Two aluminium hull parts are milled flat and screwed face to face at the stern of an underwater pipe crawler. I need the piece that sits in the joint between them. It centres one on the other and keeps water out of the wire way that crosses the joint.

Take the joint plane as z = 0. Each side has a 22 H8 bore, 6.2 mm deep, with a 0.5 mm chamfer at its mouth. Beyond one bore a 16 mm hole carries on, and beyond the other a channel 18 mm wide. The motor leads go through with their plugs on, so keep the full 16 mm. A pin elsewhere stops rotation, and the screws take all axial load. The faces must close fully. Water at up to 1 bar stands in the joint, and the inside is dry. We need 60 a year.

The piece has to locate, seal twice and leave 16 mm open, so it is a short tube with an O-ring at each end. It is turned from 6061.

The outside is 21.94 mm, which slides into a 22 H8 bore and still centres well. At 12 mm long it has 0.4 mm to spare in the two bores together, so it can't hold the faces apart.

Each half has a groove 2.8 mm wide at its middle, cut to 18.8 mm diameter. In the 22 mm bore that leaves 1.6 mm for a 2 mm cord, a squeeze of 20 %. Under the groove the wall is still 1.4 mm, ample at 1 bar. Chamfers of 0.5 mm at both ends, outside and in, help it into the bores and keep the plugs from catching.

CAD program (CadQuery, mm):

```python
"""Lead sleeve. It centres one hull part on the other, and seals the leads' way between them."""

import cadquery as cq

LEAD_IN = 0.5
LEAD_WAY, LEAD_SPIGOT_D, LEAD_SPIGOT_L = 16, 22, 6  # the leads pass with their plugs on
GROOVE_W = 2.8
GROOVE_DEEP = 1.6


def groove(middle):
    """The ring to cut from a spigot for an O-ring, centred on the height middle."""
    return (
        cq.Workplane("XY", origin=(0, 0, middle - GROOVE_W / 2))
        .circle(LEAD_SPIGOT_D / 2 + 1)
        .circle(LEAD_SPIGOT_D / 2 - GROOVE_DEEP)
        .extrude(GROOVE_W)
    )


piece = (
    cq.Workplane("XY", origin=(0, 0, -LEAD_SPIGOT_L))
    .circle(LEAD_SPIGOT_D / 2 - 0.03)
    .circle(LEAD_WAY / 2)
    .extrude(2 * LEAD_SPIGOT_L)
    .faces("|Z")
    .edges()
    .chamfer(LEAD_IN)
    .cut(groove(-LEAD_SPIGOT_L / 2))
    .cut(groove(LEAD_SPIGOT_L / 2))
)

result = piece
```
